We need an adjustable depth stop for an air cylinder that lowers a soldering iron. It rides on the cylinder's upper rod end and lands on the cylinder's cap, setting the stroke anywhere from 20 to 50 mm.

Datum is the cap's top face, with the rod fully up. The rod is 8 mm and smooth up to 52 mm, then M6 up to 102 mm. An M6 nut, 5.2 high, locks the setting from above. A plastic buffer goes underneath: a disc 15 across and 3 thick, bored 8.5, with a spigot 11.1 across and 4 long whose 11.4 barb begins 2 mm from the disc. It must stay in without glue.

It lands at up to 150 mm/s under 158 N. Fitters set it with a spanner. 200 a year.

The two ends of the setting fix the length. At 20 mm stroke the sleeve's foot is 23 mm above the cap and the rod's shoulder is at 52, so the lower bore must be 29 deep; it is 8.5 wide, to pass the 8 mm rod. At 50 mm the foot is at 53. A 40 mm sleeve then ends at 93 and the locknut at 98, still on the thread. That leaves over 10 mm of M6, ample for 158 N.

It is turned from 15 mm free-cutting steel, bored in one chucking and tapped in a second. The buffer's spigot presses into an 11 mm mouth, and its barb springs out into an 11.6 mm groove that starts 1.9 mm in. The top 8 mm are milled to a 13 mm hexagon, which 15 mm bar just fills. Nickel plating keeps off rust.

The model, in FreeCAD:

```python
"""Stop sleeve. Origin: the middle of its foot, which stands 23 to 53 mm above the cap, by the setting; z points up."""

import math
import FreeCAD as App
import Part
from FreeCAD import Vector

Z = Vector(0, 0, 1)
LEAD_IN = 0.4  # chamfer round the outside of the foot
BUFFER_SPIGOT = (11, 4)
SLEEVE_D = 15
SLEEVE_L = 40
SLEEVE_HEX = 8
SLEEVE_AF = 13
SLEEVE_BORE, BUFFER_BARB, SLEEVE_GROOVE = (8.5, 29), (11.4, 2), (11.6, 2.65)


def turned(profile):
    """Revolves a closed profile of (diameter, length along the axis) points."""
    points = [Vector(d / 2, 0, z) for d, z in profile]
    section = Part.Face(Part.makePolygon(points + points[:1]))
    return section.revolve(Vector(0, 0, 0), Z, 360)


def drill_point(d):
    return d / 2 / math.tan(math.radians(70))


def drilled(d, depth):
    """A blind hole that ends in the drill's point."""
    return turned([(0, 0), (d, 0), (d, depth), (0, depth + drill_point(d))])


BUFFER_SEAT = BUFFER_BARB[1] - 0.1 + SLEEVE_GROOVE[1]

sleeve = turned([(0, 0), (SLEEVE_D - 2 * LEAD_IN, 0), (SLEEVE_D, LEAD_IN), (SLEEVE_D, SLEEVE_L - 1), (SLEEVE_D - 2, SLEEVE_L), (0, SLEEVE_L)])
# the seam goes to the middle of a flat, so that it splits no corner of the hexagon
sleeve.rotate(Vector(0, 0, 0), Z, 30)

hex_z = SLEEVE_L - SLEEVE_HEX
hex_r = SLEEVE_AF / 2 / math.cos(math.radians(30))
corners = [Vector(hex_r * math.cos(math.radians(60 * i)), hex_r * math.sin(math.radians(60 * i)), hex_z) for i in range(6)]
hexagon = Part.Face(Part.makePolygon(corners + corners[:1])).extrude(Z * SLEEVE_HEX)
sleeve = sleeve.cut(Part.makeCylinder(SLEEVE_D, SLEEVE_HEX, Vector(0, 0, hex_z)).cut(hexagon))

sleeve = sleeve.cut(Part.makeCylinder(6 / 2, SLEEVE_L + 2, Vector(0, 0, -1)))
sleeve = sleeve.cut(drilled(*SLEEVE_BORE))
sleeve = sleeve.cut(Part.makeCylinder(BUFFER_SPIGOT[0] / 2, BUFFER_SEAT))
sleeve = sleeve.cut(Part.makeCylinder(SLEEVE_GROOVE[0] / 2, SLEEVE_GROOVE[1], Vector(0, 0, BUFFER_SEAT - SLEEVE_GROOVE[1])))

result = sleeve.removeSplitter()
Part.show(result)
```
